A driverless truck feels contact through a rubber safety edge round its front. Your part holds that edge on the steel skirt.

The skirt is 780 mm wide, with front corners of 125 mm radius, and its sides run back 365 mm from the front face. It is 5 mm thick and can be tapped M4 to suit you. The edge's middle lies 88 mm above the floor.

Measured outward from the skirt's face, the rubber has a mouth 8.2 mm high and 2.9 deep, then a chamber 14.2 high that ends at 5.6. A groove 8.2 high goes on to 8.0 mm for screw heads. The rubber starts 2 mm from the skirt's rear end.

Contact presses on the edge with up to 400 N at any point. Indoors, with some damp from floor cleaning. 200 a year.

The rubber must hook on all the way round, corners included, so one continuous profile suits it: a T in 6063-T6, extruded and then bent round both corners. Aluminium stands the damp without paint, which would rub off under the lips.

The stem is 3 mm deep and 8 high, the head 2.5 by 14. That leaves 0.1 mm of play inside the rubber, whose lips grip behind the head. The stem lies on the skirt along its whole length, so a push of 400 N goes straight into the steel and does not bend the rail between screws.

Eight M4 screws hold it, two on each side and four across the front, through holes of 4.5. All of them lie on the straights, where the heads sit flat, and are drilled in a jig after bending. The ends stop 5 mm short of the skirt's rear end, 3 mm inside the rubber's own ends.

CAD program (FreeCAD, mm):

```python
"""Bumper rail."""

import math
import FreeCAD as App
import Part
from FreeCAD import Vector

HALF = 390
DEPTH = 365
CORNER = 125
BUMPER_Z = 88
RAIL_STEM, RAIL_HEAD, RAIL_END = (3, 8), (2.5, 14), -5  # a T section: depth and height of stem and head
RAIL_T = RAIL_STEM[0] + RAIL_HEAD[0]
RAIL_SIDE_X, RAIL_FRONT_Y = (-30, -210), (-230, -80, 80, 230)
CLEAR = {3: 3.4, 4: 4.5, 5: 5.5, 6: 6.6, 8: 9, 10: 11, 12: 13.5, 20: 21}
SIDES = (-1, 1)
FRONT = Vector(-1, 0, 0)


def drilled(part, diameter, depth, places):
    """Holes into the part, from each place (point, way) against its way."""
    return part.cut([Part.makeCylinder(diameter / 2, depth, point, -way) for point, way in places])


def rail_screw_places(out):
    sides = [(Vector(x, side * (HALF + out), BUMPER_Z), Vector(0, side, 0)) for side in SIDES for x in RAIL_SIDE_X]
    return sides + [(Vector(-DEPTH - out, y, BUMPER_Z), FRONT) for y in RAIL_FRONT_Y]


def skirt_line(back, out, z):
    """The ends and the edges of a line round the skirt, out from it."""
    x, y = CORNER - DEPTH, HALF - CORNER  # centre of the corner
    radius = CORNER + out
    diagonal = radius * math.sqrt(0.5)
    start, end = Vector(back, HALF + out, z), Vector(back, -HALF - out, z)
    a, b = Vector(x, y + radius, z), Vector(x - radius, y, z)
    c, d = Vector(x - radius, -y, z), Vector(x, -y - radius, z)
    edges = [
        Part.LineSegment(start, a).toShape(),
        Part.Arc(a, Vector(x - diagonal, y + diagonal, z), b).toShape(),
        Part.LineSegment(b, c).toShape(),
        Part.Arc(c, Vector(x - diagonal, -y - diagonal, z), d).toShape(),
        Part.LineSegment(d, end).toShape(),
    ]
    return start, end, edges


def band(back, inner, outer, height):
    """A band round the skirt, centred on the bumper's height."""
    z = BUMPER_Z - height / 2
    inner_start, inner_end, inner_edges = skirt_line(back, inner, z)
    outer_start, outer_end, outer_edges = skirt_line(back, outer, z)
    wire = Part.Wire(
        outer_edges
        + [Part.LineSegment(outer_end, inner_end).toShape()]
        + inner_edges[::-1]
        + [Part.LineSegment(inner_start, outer_start).toShape()]
    )
    return Part.Face(wire).extrude(Vector(0, 0, height))


stem = band(RAIL_END, 0, RAIL_STEM[0], RAIL_STEM[1])
head = band(RAIL_END, RAIL_STEM[0], RAIL_T, RAIL_HEAD[1])
bar = stem.fuse(head).removeSplitter()

result = drilled(bar, CLEAR[4], RAIL_T, rail_screw_places(RAIL_T))
Part.show(result)
```
